This housing half holds the mainspring of a toy walker; 50,000 a year. Origin: winding axis at the rim; x across, y up, z into the half (mm).

- Ribbon 0.15 × 3.5. Its outer end, a curl 1.55 across, must hold at 17 N mm, slip at about 23 and survive backward winding.
- Shafts: 1.8 at (0, 0), 1.2 at (0, 11.2).
- Pins of 1.0 are fixed here from z 2.6, at (3.91, 17.71), (-2.43, 20.15), (-7.36, 19.28); their wheels rub at z -1.1.
- A 1.1 partition covers the rim, open round the pins; pegs 1.4 × 2.2 at (±11.8, 0.35), (0, 32).
- The opposite half has catches at x ±11.4, y 11: 4 wide, 0.65 high, ending at z -6.7.
- Leg slot, 2.5 wide, at (0, 32), z 5.5 to 7.
- Wooden floor, opening x ±11.475, at y -3.9; retainer, opening x ±9.075, at y 23.3.

Knob load on the winding bearing: 36 N.

The chamber wall is the overload clutch, so its shape comes first. It has a radius of 8.9 mm with five recesses out to 10.3. Each recess ends in a flank undercut by 15°, which holds the curl, and begins with a ramp, which lets it ride out backward. The 23 N mm slip is an estimate to be tested. A plain stretch of wall lies at the top, so its outside stays at least 0.5 mm below the crank shaft.

Injection-moulded ABS gives this shape at no extra work. The half is 4.9 mm deep with 1.1 mm walls, which leaves 0.3 mm beside the ribbon.

Three bosses rise through the partition to the wheels' rubbing faces. Their 0.99 mm bores grip the pins over 3.4 mm, below a lead-in.

Two loops, 1 mm thick, reach over the catches. They bend by about 0.5 mm over 6.8 mm, a strain of 1.5 × 1 × 0.5/6.8² = 1.6 %, fine for one closing.

The winding bearing sees 36/(1.8 × 0.8) = 25 MPa.

The model, in build123d:

```python
"""Spring case, from its rim at z = 0. Chamber and pins are laid out as seen into its open side, where x points left, and are then mirrored into place. The gear pins are pressed into three bosses, whose ends are the wheels' thrust faces."""

import math
from build123d import *

PLY = 2.5
SLOT = PLY + 0.15  # groove for the wooden floor; takes the thickest sheet
LEAD = 0.3  # lead-in of the bores and the guide pin
TORSO_Z = 13
FLOOR_Z = 1.1
RETAINER_Z = 28.3
WIND_Z = 18
WIND_D = 1.8
CRANK_D = 1.2
PIN_D = 1
RUN, WIND_RUN = 0.06, 0.07  # of the gear train's bearings; core pins are sized by trial shots, to 0.02
PLAY = 0.2
PIN_TIGHT = 0.01
DRAFT, FINE_DRAFT = 1, 0.6
CASE_X, WALL = 6.5, 1.1
PARTITION_X = -1.6
PARTITION_T = 1.1
GEAR_RIM_X, ROOM_X = PARTITION_X + PARTITION_T, CASE_X - WALL
PIN_BOSS_D, PIN_SEAT_L = 2.9, 3.7  # in the spring case
BELLY_R, CASE_NECK, CASE_CORNER = 11.4, 9, 0.8
SILL = TORSO_Z - WIND_Z + FLOOR_Z  # carries the floor, and with it the torso
LOW_LEDGE = SILL + SLOT  # the floor lies in the groove between the two
HIGH_LEDGE = TORSO_Z - WIND_Z + RETAINER_Z  # under the retainer
CASE_TOP = HIGH_LEDGE + PLY
LUG_REACH, LUG_H, SILL_H, SILL_CORNER = 13.3, 3.2, 1.4, 0.5  # low ledges and sills
TOWER_R, GUIDE_RISE, GUIDE_D = 1.9, 32, 2.4  # the legs' guide pins stand on a tower
GUIDE_SHOULDER_D, GUIDE_SHOULDER_L = 3.4, 0.5  # keeps a leg upright
ROOM_R, ROOM_CORNER = BELLY_R - WALL, 0.5
PEG_D = 1.4
PEG_PLAY = 0.12
PEGS = [(side * (ROOM_R + LUG_REACH) / 2, LOW_LEDGE + LUG_H / 2) for side in (-1, 1)] + [(0, GUIDE_RISE)]
CATCH_RISE, CATCH_PLAY = 11, 0.1
RAMP_W = 4
RAMP_L = 5.6
LOOP_T, LOOP_RAIL, LOOP_BAR, LOOP_ROOT_L = 1, 1.6, 1.3, 3
LOOP_WINDOW = (RAMP_W + 2 * PLAY, PARTITION_T + RAMP_L + CATCH_PLAY)
MODULE = 0.4
PINION_TEETH, MAIN_TEETH, CRANK_TEETH, THIRD_TEETH = 8, 48, 30, 26
THIRD_BEARING, ESCAPE_BEARING, PALLET_BEARING = 121, 21, -10  # each from the axis before it
PALLET_REACH = 5
CHAMBER_R, RECESSES, FIRST_LIP = 8.9, 5, 4
CHAMBER_SHOULDERS = (7, 4.2)  # where its wall leaves the case's, at +x and -x of the finished half
LAND_ANGLE, RAMP_ANGLE, UNDERCUT = 28, 30, 15
FLANGE_X = 8.9
ON_BASE = (Align.CENTER, Align.CENTER, Align.MIN)


def polar(r, angle, centre=(0, 0)):
    return (centre[0] + r * math.cos(math.radians(angle)), centre[1] + r * math.sin(math.radians(angle)))


def centre_distance(teeth, other_teeth):
    return MODULE * (teeth + other_teeth) / 2


CRANK_RISE = centre_distance(MAIN_TEETH, PINION_TEETH)
MAIN_AT, CRANK_AT, GUIDE_AT = (0, 0), (0, CRANK_RISE), (0, GUIDE_RISE)
THIRD_AT = polar(centre_distance(CRANK_TEETH, PINION_TEETH), THIRD_BEARING, CRANK_AT)
ESCAPE_AT = polar(centre_distance(THIRD_TEETH, PINION_TEETH), ESCAPE_BEARING, THIRD_AT)
PALLET_AT = polar(PALLET_REACH, PALLET_BEARING, ESCAPE_AT)
PINS = [THIRD_AT, ESCAPE_AT, PALLET_AT]
LIPS = [FIRST_LIP + k * 360 / RECESSES for k in range(RECESSES)]


def case_outline(sills=True):
    """A round belly, a body with a groove for the floor and ledges for the retainer, a neck, and the tower."""
    with BuildSketch() as outline:
        Circle(BELLY_R)
        for half_w, low, high in ((BELLY_R, SILL - SILL_H, HIGH_LEDGE), (LUG_REACH, LOW_LEDGE, LOW_LEDGE + LUG_H), (CASE_NECK, 0, CASE_TOP)):
            with Locations((0, low)):
                RectangleRounded(2 * half_w, high - low, CASE_CORNER, align=(Align.CENTER, Align.MIN))
        if sills:
            with Locations((0, SILL)):
                RectangleRounded(2 * LUG_REACH, SILL_H, SILL_CORNER, align=(Align.CENTER, Align.MAX))
        add(link_outline(MAIN_AT, GUIDE_AT, 2 * TOWER_R))
    return outline.sketch


def case_room():
    """Inside the walls, with a channel up the tower."""
    steps = [(ROOM_R, HIGH_LEDGE - WALL), (CASE_NECK - WALL, CASE_TOP - WALL), (TOWER_R - WALL, GUIDE_RISE - TOWER_R), (0, 0)]
    with BuildSketch() as room:
        with BuildLine():
            FilletPolyline((ROOM_R, 0), *[(y, z) for (wide, z), (narrow, _) in zip(steps, steps[1:]) for y in (wide, narrow)], radius=ROOM_CORNER)
            mirror(about=Plane.YZ)
            CenterArc((0, 0), ROOM_R, 180, 180)
        make_face()
    return room.sketch


def spring_chamber():
    """From each lip a land, a ramp and the floor of a recess lead to the undercut flank of the next."""
    lean = UNDERCUT - math.degrees(math.asin(CHAMBER_R * math.sin(math.radians(UNDERCUT)) / ROOM_R))
    with BuildSketch() as chamber:
        with BuildLine():
            for lip in LIPS:
                ramp, next_lip = lip + LAND_ANGLE, lip + 360 / RECESSES
                CenterArc((0, 0), CHAMBER_R, lip, LAND_ANGLE)
                TangentArc(polar(CHAMBER_R, ramp), polar(ROOM_R, ramp + RAMP_ANGLE), tangent=polar(1, ramp + 90))
                CenterArc((0, 0), ROOM_R, ramp + RAMP_ANGLE, next_lip + lean - ramp - RAMP_ANGLE)
                Line(polar(ROOM_R, next_lip + lean), polar(CHAMBER_R, next_lip))
        make_face()
    return chamber.sketch


def chamber_outside():
    """Its wall follows the recesses at the top, under the crank shaft, and is one with the belly below."""
    with BuildSketch() as outside:
        add(spring_chamber())
        offset(amount=WALL)
        Polygon((-BELLY_R, -BELLY_R), (BELLY_R, -BELLY_R), (BELLY_R, CHAMBER_SHOULDERS[1]), (-BELLY_R, CHAMBER_SHOULDERS[0]), align=None)
    return outside.sketch


def bore(diameter, depth, flat=None):
    """A hole from z = 0 upward, with a lead-in at its mouth; a flat on +y makes it a D."""
    r = diameter / 2
    land = flat or r
    with BuildPart() as hole:
        Cylinder(r, depth, align=ON_BASE)
        if flat:
            split(bisect_by=Plane.XZ.offset(-flat))
        Cone(r + LEAD, land, r + LEAD - land, align=ON_BASE)
    return hole.part


def drafted(outline, height, angle=DRAFT):
    """A prism on z = 0 that narrows upward."""
    with BuildPart() as prism:
        extrude(outline, amount=height, dir=(0, 0, 1))
        draft(prism.faces().filter_by(Plane.XY, reverse=True), Plane.XY, angle)
    return prism.part


def drafted_block(x, y, width, height):
    """A prism from x[0] to x[1] and about y."""
    with BuildSketch() as outline:
        with Locations((x[0], y)):
            Rectangle(x[1] - x[0], width, align=(Align.MIN, Align.CENTER))
    return drafted(outline.sketch, height, FINE_DRAFT)


def tray(depth, rooms):
    """A case half from its rim at z = 0, with the bearings of both shafts and a leg's guide pin."""
    with BuildPart() as case:
        add(drafted(case_outline(), depth))
        for room in rooms.faces():
            add(drafted(room, depth - WALL), mode=Mode.SUBTRACT)
        with Locations((*GUIDE_AT, depth)):
            Cylinder(GUIDE_SHOULDER_D / 2, GUIDE_SHOULDER_L, align=ON_BASE)
            Cylinder(GUIDE_D / 2, FLANGE_X - CASE_X, align=ON_BASE)
        chamfer(case.edges().sort_by(Axis.Z)[-1], LEAD)
        for at, bearing in ((MAIN_AT, WIND_D + WIND_RUN), (CRANK_AT, CRANK_D + RUN)):
            with Locations((*at, depth - WALL)):
                add(bore(bearing, WALL), mode=Mode.SUBTRACT)
        with Locations(PEGS):
            add(drafted(disc_outline(PEG_D + PEG_PLAY), depth - WALL, FINE_DRAFT), mode=Mode.SUBTRACT)
            Cone(PEG_D / 2 + LEAD, PEG_D / 2, LEAD, align=ON_BASE, mode=Mode.SUBTRACT)
    return case.part


def loop_window():
    """On the +x side, hanging from the rim's outer edge."""
    return Pos(0, 2 * CATCH_RISE) * Rot(180, 0, 0) * drafted_block((BELLY_R, BELLY_R + 2 * LOOP_T), CATCH_RISE, *LOOP_WINDOW)


def catch_loop():
    """Two rails and a bar that reach past the rim on the +x side."""
    inner = BELLY_R + CATCH_PLAY
    with BuildPart() as loop:
        add(drafted_block((inner, inner + LOOP_T), -CATCH_RISE, LOOP_WINDOW[0] + 2 * LOOP_RAIL, LOOP_WINDOW[1] + LOOP_BAR), rotation=(180, 0, 0))
        add(loop_window(), mode=Mode.SUBTRACT)
        for side in (-1, 1):
            add(drafted_block((BELLY_R - WALL / 2, inner + LOOP_T), CATCH_RISE + side * (LOOP_WINDOW[0] + LOOP_RAIL) / 2, LOOP_RAIL, LOOP_ROOT_L))
    return loop.part


def both_sides(feature):
    return [feature, feature.mirror(Plane.YZ)]


def disc_outline(diameter):
    with BuildSketch() as outline:
        Circle(diameter / 2)
    return outline.sketch


def link_outline(start, end, width):
    with BuildSketch() as outline:
        SlotCenterPoint(((start[0] + end[0]) / 2, (start[1] + end[1]) / 2), end, width)
    return outline.sketch


depth = CASE_X + PARTITION_X
with BuildSketch() as rooms:
    add(case_room())
    add(chamber_outside(), mode=Mode.SUBTRACT)
    fillet(rooms.vertices().filter_by_position(Axis.Y, 0, ROOM_R).filter_by(lambda corner: math.isclose(abs(corner.X), ROOM_R)), ROOM_CORNER)
    add(spring_chamber())
    mirror(about=Plane.YZ, mode=Mode.REPLACE)
with BuildPart() as case:
    add(tray(depth, rooms.sketch))
    add(both_sides(catch_loop()))
    with Locations([(-y, z, -PARTITION_T) for y, z in PINS]):
        add(drafted(disc_outline(PIN_BOSS_D), ROOM_X + GEAR_RIM_X, -DRAFT))
        add(bore(PIN_D - PIN_TIGHT, PIN_SEAT_L), mode=Mode.SUBTRACT)

result = case.part
```
